Water and dust must not get past the steel lid under a robot's base, and this seal lies between the lid and the casting's milled rim. Measured from the slewing axis, the opening is a 370 mm circle joined by a rectangle 240 mm wide that reaches 272 mm to the rear; the lid is a 406 mm disc with a tail 300 mm wide that reaches 290 mm. Twenty-six M6 screws pass through, sixteen of them at a radius of 194 mm and 18° apart, centred on the front, six at 281 mm to the rear (26, 78 and 130 mm to each side), and four at 233 and 185 mm to the rear, 130 mm to each side. It must withstand 1 m of water, and 1,500 are fitted a year.

The joint is flat and wide, and the screws stand close together, so a flat sheet gasket does the job without a groove in the casting.

It is 1 mm rubber, tightened to about 0.8 mm. A fifth of squeeze fills the milling marks and keeps pressing against the water. 

The gasket covers the whole rim between opening and lid edge, 18 mm wide round the disc. The screw holes are 6.6 mm and leave at least 5.7 mm of rubber on either side, so water can't take a short way through a hole.

At 1,500 a year, a steel-rule die cuts outline, opening and all 26 holes in one stroke.

The model, in FreeCAD:

```python
"""Bottom gasket."""

import math
import FreeCAD as App
import Part
from FreeCAD import Vector

GASKET = 1
FLOOR_PLATE_R = 203
FLOOR_PLATE_TAIL = (-240, 100, 300)  # middle, length and width of the lid's tail, which is drawn on to the slewing axis
FLOOR_SCREW_R, FLOOR_SCREW_STEP = 194, 18  # the screws that squeeze the gasket, round the disc
TAIL_SCREW_X, TAIL_PITCH_X, TAIL_PITCH_Y = -281, 48, 52  # and round the tail
FLOOR_OPENING_R = 185
FLOOR_OPENING_TAIL = (-272, -100, -120, 120, 15)


def polar(radius, angle):
    return radius * math.cos(math.radians(angle)), radius * math.sin(math.radians(angle))


def oblong(x0, x1, y0, y1, radius):
    box = Part.makeBox(x1 - x0, y1 - y0, GASKET, Vector(x0, y0, 0))
    upright = [e for e in box.Edges if e.BoundBox.ZLength > GASKET / 2]
    return box.makeFillet(radius, upright)


def disc(radius):
    return Part.makeCylinder(radius, GASKET)


TAIL_SCREWS = [(TAIL_SCREW_X, TAIL_PITCH_Y * (k - 2.5)) for k in range(6)] + [(TAIL_SCREW_X + TAIL_PITCH_X * row, TAIL_PITCH_Y * k) for row in (1, 2) for k in (-2.5, 2.5)]
FLOOR_PLATE_SCREWS = [polar(FLOOR_SCREW_R, FLOOR_SCREW_STEP * (k + 0.5)) for k in range(-8, 8)] + TAIL_SCREWS

middle, length, width = FLOOR_PLATE_TAIL
plate = disc(FLOOR_PLATE_R).fuse(oblong(middle - length / 2, 0, -width / 2, width / 2, 12)).removeSplitter()
screws = [Part.makeCylinder(6.6 / 2, GASKET, Vector(x, y, 0)) for x, y in FLOOR_PLATE_SCREWS]
opening = disc(FLOOR_OPENING_R).fuse(oblong(*FLOOR_OPENING_TAIL)).removeSplitter()

gasket = plate.cut(opening).cut(screws).removeSplitter()

result = gasket
Part.show(result)
```
